In the tail cone of a survey drone, a plate carries the pusher motor. All positions are from the motor's axis. The motor, 50 mm across, stands on a 42 mm base with four M4 threads on a 30 mm circle. The base is closed round its bearing but for the leads, which leave 15 mm below the axis. It passes aft through a 58 mm hole in a nylon frame, and the plate lies on the frame's front face, over four M3 inserts at ±32.5 mm across and ±9 mm up and down. Inside, the cone is an oval about 82 mm wide and 73 mm high. Thrust is 45 N forward, which pulls the plate off the frame; peak torque is 1.1 N·m. Cooling air from the pod has to pass the plate to reach the motor. Make 40 a year.

A flat plate does the job, laser-cut from 3.04 mm 6061 sheet and tumbled. It is 76 × 46 mm, wide enough to reach the inserts, with 16 mm corner radii; square corners would hit the oval cone.

Thrust bends it between the outer screws. From the motor screws inward the moment is 22.5 N × 21.9 mm = 493 N·mm. In the middle the openings leave 24 mm of the 46 mm height, or 37 mm³, so the stress is about 13 MPa even with no help from the motor's base. The four M3 screws share the 45 N at 11 N each.

That leaves plenty of metal to open up for air. Two upright slots, 9 × 26 mm, stand beside the motor's screws. They reach 5.5 mm past the edge of its base, and feed its outside and, round that edge, its windings. An 11 × 6 mm slot below the axis passes the leads. Its twin above is covered by the base and passes no air, but lets the plate go in either way up.

The model, in CadQuery:

```python
"""Firewall."""

import math
import cadquery as cq

LEAD_SLOT = 11
CRUISE_PCD = 30
CRUISE_LEAD_R = 15
FIREWALL, FIREWALL_R, FIREWALL_SCREWS = (76, 46, 3.04), 16, (65, 18)
SIDES = (1, -1)


def corners(width, length):
    return [(sx * width / 2, sy * length / 2) for sx in SIDES for sy in SIDES]


def bolt_circle(d):
    return corners(d / math.sqrt(2), d / math.sqrt(2))


CLEAR = {2: 2.4, 3: 3.4, 4: 4.5, 5: 5.3}

result = (
    cq.Workplane("XY")
    .box(*FIREWALL, centered=(True, True, False))
    .edges("|Z")
    .fillet(FIREWALL_R)
    .faces(">Z")
    .workplane(origin=(0, 0, 0))
    .hole(10)
    .pushPoints(bolt_circle(CRUISE_PCD))
    .hole(CLEAR[4])
    .pushPoints(corners(*FIREWALL_SCREWS))
    .hole(CLEAR[3])
    .rarray(1, 2 * CRUISE_LEAD_R, 1, 2)  # for the leads, whichever way up the plate goes in
    .slot2D(LEAD_SLOT, 6)
    .cutThruAll()
    .rarray(44, 1, 2, 1)
    .slot2D(26, 9, 90)
    .cutThruAll()
)
```
